A rinse dryer's round door weighs 5 kg and hangs at its left edge. This part links it to the hinge. Distances run left from the door's centre, heights from its middle.

- The door's plastic ring ends in a flat at 197 mm. Its back has a recess 4 mm deep and 140 mm high, from 156.5 mm outward, with M4 threads at 172 mm, heights ±28. An M5 screw passes at 165 mm, height 0. The window lies flat over the recess.
- The hinge's axis is at 205.5 mm, 7 mm in front of the ring's back and 12 mm in front of the faceplate.
- Fixed blocks begin at heights ±71. Their bushes take removable pins, 6 x 40 mm, whose outer ends lie at ±82. The door is adjustable by 1.5 mm up and down.
- Swing: 180°, clear of the faceplate.
- Bushes are 152 mm apart: 5 x 9.81 x 205.5 / 152 = 66 N across each pin. The lower pin also carries 49 N endwise.
- Splashes of deionised water; 150 a year.

The door's weight has to pass from a plastic ring into two steel pins. I mill bar and plate in one piece from 304, which resists the splashes and needs no joint between them.

The plate is 4 mm thick and fills the recess, so the window still lies flat. Two countersunk M4 screws hold it to the ring, and a 6 mm hole lets the door's M5 screw through.

The bar is 15 x 16 mm and 139 mm long. Its ends stop 1.5 mm short of the blocks, which is the height adjustment. Holes 27.5 mm deep leave 12.5 mm of each pin standing out, to 82 mm. The lower hole's bottom takes the door's weight. M4 screws from the outer face and the back lock the pins, and once loosened let them be drawn. The middle one of the back's three threads, at height 0, meets no pin and can be left out.

The two outer edges are rounded by 3 mm. As the door swings, the front one passes the faceplate by 1.5 mm; left square it would pass by 0.3 mm.

The model, in build123d:

```python
"""Hinge leaf. x = 0 at the hinge's axis, 205.5 left of the door's centre, and runs toward that centre; y runs up from the door's middle; z = 0 on the ring's back, and runs to the front."""

from math import cos, radians, sin, tan
from build123d import *

X, Y, Z = Vector(1, 0, 0), Vector(0, 1, 0), Vector(0, 0, 1)
CUT = Mode.SUBTRACT
SIDES = (-1, 1)
PITCH = {3: 0.5, 4: 0.7, 5: 0.8, 6: 1, 8: 1.25, 10: 1.5}
BSP_1_8, BSP_3_8, BSP_3_4 = 9.7, 16.7, 26.4  # pipe threads at their major diameters; this part has none
PITCH.update({BSP_1_8: 0.907, BSP_3_8: 1.337, BSP_3_4: 1.814})
CORE_HOLE = {**{d: round(d - pitch, 1) for d, pitch in PITCH.items()}, BSP_1_8: 8.6, BSP_3_8: 15, BSP_3_4: 24.25}
CLEAR = {3: 3.4, 4: 4.5, 5: 5.5, 6: 6.6, 8: 9}


def polar(radius, angle, about=(0, 0)):
    return (about[0] + radius * cos(radians(angle)), about[1] + radius * sin(radians(angle)))


def circle_of(count, diameter, start=0):
    return [polar(diameter / 2, start + 360 * k / count) for k in range(count)]


def corners_of(x, y, about=(0, 0)):
    return [(about[0] + i * x, about[1] + j * y) for i in SIDES for j in SIDES]


def at(point, way=Z, across=None):
    """A place whose z runs along way."""
    return Plane(origin=point, z_dir=way, x_dir=across).location


RING_BACK = 5
DOOR_SCREWS = circle_of(8, 330)
HINGE_X = -205.5
HINGE_Z = 12
HINGE_TOP = 21
HINGE_HALF = 69.5
PIN_LOCK, DOOR_PLATE_T, DOOR_PLATE_IN, PLATE_SCREWS = 50, 4, 157, corners_of(172, 28)
PLATE_SINK = 9.2
PLATE_CORNER = 6
LEAF_HALF = 7.5
PIN_DEEP = 27.5
EDGE_ROUND = 3
LEAF_SCREWS, LEAF_TAP = [(0, y) for y in (-PIN_LOCK, 0, PIN_LOCK)], 6


def outline(corners, plane=Plane.XY):
    """A sketch through corners (x, y), (x, y, radius) or (x, y, -chamfer)."""
    with BuildSketch(plane) as sketch:
        Polygon(*[c[:2] for c in corners], align=None)
        for x, y, size in (c for c in corners if len(c) == 3):
            corner = sketch.vertices().sort_by_distance((x, y, 0))[0]
            if size > 0:
                fillet(corner, size)
            else:
                chamfer(corner, -size)
    return sketch.sketch


def span(size, middle=0):
    return (middle - size / 2, middle + size / 2)


def prism(corners, ends, plane=Plane.XY, mode=Mode.ADD):
    extrude(outline(corners, plane.offset(ends[0])), amount=ends[1] - ends[0], dir=plane.z_dir, mode=mode)


def holes(places, d, depth, way=Z):
    with Locations(*[at(p, way) for p in places]):
        Cylinder(d / 2, depth, align=(Align.CENTER, Align.CENTER, Align.MIN), mode=CUT)


def sink(places, d, way=Z, angle=90):
    with Locations(*[at(p, way) for p in places]):
        Cone(d / 2, 0, d / 2 / tan(radians(angle / 2)), align=(Align.CENTER, Align.CENTER, Align.MIN), mode=CUT)


def drill(places, d, depth, way=Z):
    """Blind holes that end in the drill's point."""
    holes(places, d, depth, way)
    sink([Vector(p) + way * depth for p in places], d, way, 118)


def tap(places, d, depth, way=Z):
    """Blind threads, drilled three pitches deeper."""
    holes(places, d, depth, way)
    drill(places, CORE_HOLE[d], depth + 3 * PITCH[d], way)


def door_plate(side, edge, x):
    """The plate that lies between ring and window, for a piece whose origin is x from the door's centre."""
    inner = side * DOOR_PLATE_IN - x
    prism([(edge, -HINGE_HALF), (inner, -HINGE_HALF, PLATE_CORNER), (inner, HINGE_HALF, PLATE_CORNER), (edge, HINGE_HALF)], (0, DOOR_PLATE_T))
    screws = [(u - x, v, 0) for u, v in PLATE_SCREWS if u * side > 0]
    holes(screws, CLEAR[4], DOOR_PLATE_T)
    sink(screws, PLATE_SINK)
    holes([(side * DOOR_SCREWS[0][0] - x, 0)], 6, DOOR_PLATE_T)


axis, top = HINGE_Z - RING_BACK, HINGE_TOP - RING_BACK
with BuildPart() as part:
    prism([(-LEAF_HALF, 0, EDGE_ROUND), (LEAF_HALF, 0), (LEAF_HALF, top), (-LEAF_HALF, top, EDGE_ROUND)], span(2 * HINGE_HALF), Plane.XZ)
    door_plate(-1, 0, HINGE_X)
    for s in SIDES:
        drill([(0, s * HINGE_HALF, axis)], 6, PIN_DEEP, Y * -s)
    holes([(0, s * PIN_LOCK, axis) for s in SIDES], 4, LEAF_HALF, -X)
    tap(LEAF_SCREWS, 4, LEAF_TAP)

result = part.part
```
